Each drive wheel of a 12.1 kg robotic mower turns on its own shaft, between a gearbox inside the sealed body and the wheel outside. Distances run outward from the face that the drive is mounted on.

- Gearbox socket: from -23.5 to -14 mm, 12 mm round with flats 8 mm apart.
- Two 6001 bearings, 12 mm bore: from -11.8 to -3.8 mm and from 8 to 16 mm. They are pressed on from opposite ends.
- Rubber lip seal for 12 mm: from 17 to 22 mm.
- Wheel hub with a 9.05 × 12.05 mm hole: from 41 to 55.6 mm. The wheel's polypropylene wall follows to 59 mm, then a 1.6 mm washer and an M8 lock nut 9.2 mm high.
- A cap closes the wheel at 75.8 mm.
- Torque up to 9 N·m; up to 119 N on the wheel, at 50 mm.
- Wet grass and fertiliser outside the seal.
- 40,000 a year.

Wet grass calls for stainless steel, and 303 turns freely, which counts at 40,000 a year. The shaft is turned from both ends, the flats are milled, and the bearing and seal seats are ground.

The basic diameter is 12 mm. At the outer bearing the wheel bends it with 119 N × 38 mm = 4.5 N·m, only 27 MPa. The inner flats are the weak section in torsion: 9,000 / (0.22 × 11 × 7.9²) gives about 60 MPa, which 303 also bears. They are 7.9 mm apart, so they slide into the 8 mm socket.

A 15 mm collar between the bearings, 11.8 mm long, gives each a shoulder to be pressed against. The outer flats, 9 mm apart, start at 41 mm, and the step there stops the hub when the nut is tightened. The 12 mm part ends at 58.5 mm, 0.5 mm short of the wall's outer face, so that the nut clamps the wheel. If it ran to 59 mm, flush with the wall, the washer would land on the shaft, and a hub and wall that came out 0.1 mm short would stay loose by that much. The 16 mm washer presses on polypropylene round a 12.2 mm hole, 84 mm² of it, so the nut is tightened by only 2 N·m beyond its own drag: 2,000 / (0.2 × 8) gives about 1,250 N, or 15 MPa. A 6.2 mm relief ends the M8 thread cleanly. The thread runs to 72 mm, past the nut and short of the cap.

The model, in CadQuery:

```python
"""Wheel shaft. Seats for two 6001 bearings, flats for gearbox and wheel, and an M8 thread."""

import cadquery as cq

GEARBOX_AT = -14
BEARING_SEATS = (-11.8, 8)
SHAFT_D, SHAFT_START, INNER_FLATS, FLATS_FROM, FLATS_TO, FLATS, SHAFT_END = 12, -23, 8, 41, 58.5, 9, 72  # the flats end 0.5 short of the wall's outer face, so that the nut clamps the wheel
DRIVE_FLATS = INNER_FLATS - 0.1  # the shaft's flats in the gearbox's 8 mm socket
COLLAR_D = 15
RELIEF_D = 6.2


def flats(across, start, end):
    """The two blocks to cut away, leaving flats at the given distance across."""
    return (
        cq.Workplane("XY", origin=(0, 0, start))
        .rarray(across + COLLAR_D, 1, 2, 1)
        .rect(COLLAR_D, COLLAR_D)
        .extrude(end - start)
    )


r, collar = SHAFT_D / 2, (BEARING_SEATS[0] + 8, BEARING_SEATS[1])
shaft = (
    cq.Workplane("XZ")
    .polyline([
        (0, SHAFT_START), (r - 0.5, SHAFT_START), (r, SHAFT_START + 0.5),
        (r, collar[0]), (COLLAR_D / 2, collar[0]), (COLLAR_D / 2, collar[1]), (r, collar[1]),
        (r, FLATS_TO - 0.5), (r - 0.5, FLATS_TO),
        (RELIEF_D / 2, FLATS_TO), (RELIEF_D / 2, FLATS_TO + 2),
        (4, FLATS_TO + 2), (4, SHAFT_END - 1), (3, SHAFT_END), (0, SHAFT_END),
    ])
    .close()
    .revolve(360, (0, 0, 0), (0, 1, 0))
    .cut(flats(DRIVE_FLATS, SHAFT_START, GEARBOX_AT + 0.5))
    .cut(flats(FLATS, FLATS_FROM, FLATS_TO))
)

result = shaft
```
